Hold down a robot's battery pack, 140 mm wide and 2.5 kg, so that it stays put on slopes and even if the robot lands on its roof, which hangs 25 N on this part. Taking the top of the battery tray's floor as zero, M4 studs stand at x ±82, y ±13 on tray tabs 44 mm wide that end at x ±90; the pack's hard cover is at height 75.5, with a foam pad on it, 44 mm wide and 4 mm thick before it is squeezed; a circuit-board tray passes over at 90. The battery tray's own front and back walls keep the pack from sliding in y. The place is dry, and 25 a year are needed.

A webbing strap would slacken and let the pack shift sideways. A folded top hat fixes the height instead, and its legs guard the pack's sides with 0.5 mm of room each.

I cut it from 1.5 mm 5052, 44 mm wide like the tabs, and make four bends, the feet first and then the legs. The underside stands at 78.3, so the 4 mm pad is squeezed to 2.8: that keeps a steady pressure and takes up the differences in pack height. The top is at 79.8, 10 mm below the tray above.

Four bends add up their errors in the distance between the feet, so the holes for the M4 studs are 5 mm. The feet reach x ±90 and leave room for nuts outside the bends.

The part in build123d (millimetres):

```python
"""Battery strap. A top hat that presses the pack down through its foam pad and the cover. The top of the battery tray's floor, zero in the brief, lies at z = 68.5 here."""

import math
from build123d import *

SIDES = (1, -1)
LOOSE = {2.5: 3.1, 3: 4, 4: 5}  # clearance holes by thread, where bent sheet sets the pitch
HULL_T = 2
BELLY = 65
FLOOR = BELLY + HULL_T
THIN_T = 1.5
BATTERY_CELL_L = 70.5
HOLDER_W = 140
HOLDER_LIP = 1.5
INSULATOR_T = 1
PAD_FITTED = 2.8
PACK_Z = FLOOR + THIN_T + INSULATOR_T + HOLDER_LIP
PACK_TOP = PACK_Z + BATTERY_CELL_L
COVER_TOP = PACK_TOP + HOLDER_LIP + INSULATOR_T
PACK_ROOM, STRAP_W, STRAP_FOOT = HOLDER_W / 2 + 0.5, 44, 90
BATTERY_STUDS = [(i * 82, j * 13) for i in SIDES for j in SIDES]
UP = (Align.CENTER, Align.CENTER, Align.MIN)
CUT = Mode.SUBTRACT


def rod(d, z0, z1, at=((0, 0),), mode=Mode.ADD):
    """Upright cylinders from z0 to z1 at each (x, y)."""
    with Locations(*[(x, y, z0) for x, y in at]):
        Cylinder(d / 2, z1 - z0, align=UP, mode=mode)


def slab(w, h, z0, z1, at=((0, 0),), r=0, mode=Mode.ADD):
    """Upright blocks from z0 to z1 at each (x, y), with corner radius r."""
    with BuildSketch(Plane.XY.offset(z0)) as sketch:
        with Locations(*at):
            RectangleRounded(w, h, r) if r else Rectangle(w, h)
    extrude(sketch.sketch, z1 - z0, mode=mode)


def channel(plane, t, half, z0, z1):
    """The section of a U of thickness t: its back lies at z0, its legs end at z1."""
    way = math.copysign(1, z1 - z0)
    with BuildSketch(plane) as sketch:
        for inset, mode in ((0, Mode.ADD), (t, CUT)):
            with Locations((0, z0 + way * (inset + 200))):
                RectangleRounded(2 * (half - inset), 400, 2 * t - inset, mode=mode)
        with Locations((0, (z0 + z1) / 2)):
            Rectangle(4 * half, abs(z1 - z0), mode=Mode.INTERSECT)
    return sketch.sketch


foot, top, leg = FLOOR + THIN_T, COVER_TOP + PAD_FITTED + THIN_T, PACK_ROOM + THIN_T
split = (foot + top) / 2
with BuildPart() as strap:
    extrude(channel(Plane.XZ, THIN_T, leg, top, split), STRAP_W / 2, both=True)
    for s in SIDES:
        extrude(channel(Plane.XZ.move(Pos(s * (PACK_ROOM + 30), 0)), THIN_T, 30, foot, split), STRAP_W / 2, both=True)
    slab(2 * STRAP_FOOT, STRAP_W, foot, top, r=3, mode=Mode.INTERSECT)
    rod(LOOSE[4], foot, foot + THIN_T, BATTERY_STUDS, CUT)

result = strap.part
```
